Each driven wheel of our robot hangs on one fork leg by a fixed 16 mm axle. Design the piece that holds the axle up in the leg, stops it turning and stops it sliding out.

Take the axle's centre as datum. The axle has a flat on its underside, 6.5 mm below centre, 30 mm long and about 9.3 mm wide; past the flat it is fully round again. The leg's underside is 6.0 mm below centre, 52 mm wide and 30 mm deep, in line with the flat. It has four M5 threads, ±13.5 mm across the axle and ±7.5 mm along it from the flat's middle. Each screw may pull 5.5 kN.

The motor's peak torque is 18 N·m. Stay within the leg's outline and 25 mm below the flat. The floor is often wet. Yearly need: 400.

A plain plate that lies in the flat does all three jobs. It is 46 by 29.4 mm, so it drops into the 30 mm flat with 0.6 mm of play, and the round part of the axle cannot pass it.

The leg's underside is 0.5 mm above the flat, so the plate bears on the flat alone and all the screw force reaches the axle. The four screws press with 22 kN. On half the flat's width that resists 22 kN × 4.6 mm = 101 N·m, against 18.

The same force bends the plate. Two screws pull 11 kN at 8.9 mm from the flat's edge: 98 N·m on a section of 29.4 × 10 mm, or about 200 MPa. S355 takes that. At 8 mm thick it would be 311 MPa, too near the yield.

The outline is laser cut from 10 mm plate and the four 5.5 mm holes are drilled. Zinc plating keeps off rust.

CAD program (CadQuery, mm):

```python
"""Axle clamp. It lies in the axle's flat. Four screws of 5.5 kN bend it to 199 MPa.

x runs across the axle, y along it from the wheel's middle, z up from the floor: the axle's centre is at z = 100, the flat's middle at y = 49.
"""

import math
import cadquery as cq

SIDES = (-1, 1)
CLEAR = {2.5: 2.9, 3: 3.4, 4: 4.5, 5: 5.5, 6: 6.6, 8: 9}  # clearance holes
WHEEL_D = 200
AXLE_Z = WHEEL_D / 2
AXLE_FLAT = 6.5
LEG_Y = (34, 64)
LEG_W = 52
LEG_SCREWS = [(s * 17, y) for s in SIDES for y in (41.5, 56.5)]
CLAMP_T = 10
CLAMP_SCREWS = [(math.copysign(13.5, x), y) for x, y in LEG_SCREWS]

top = AXLE_Z - AXLE_FLAT
clamp = (
    cq.Workplane("XY", origin=(0, 0, top - CLAMP_T))
    .center(0, sum(LEG_Y) / 2)
    .rect(LEG_W - 6, LEG_Y[1] - LEG_Y[0] - 0.6)
    .extrude(CLAMP_T)
    .edges("|Z")
    .fillet(3)
)
screw_holes = (
    cq.Workplane("XY", origin=(0, 0, top))
    .pushPoints(CLAMP_SCREWS)
    .circle(CLEAR[5] / 2)
    .extrude(-CLAMP_T)
)

result = clamp.cut(screw_holes)
```
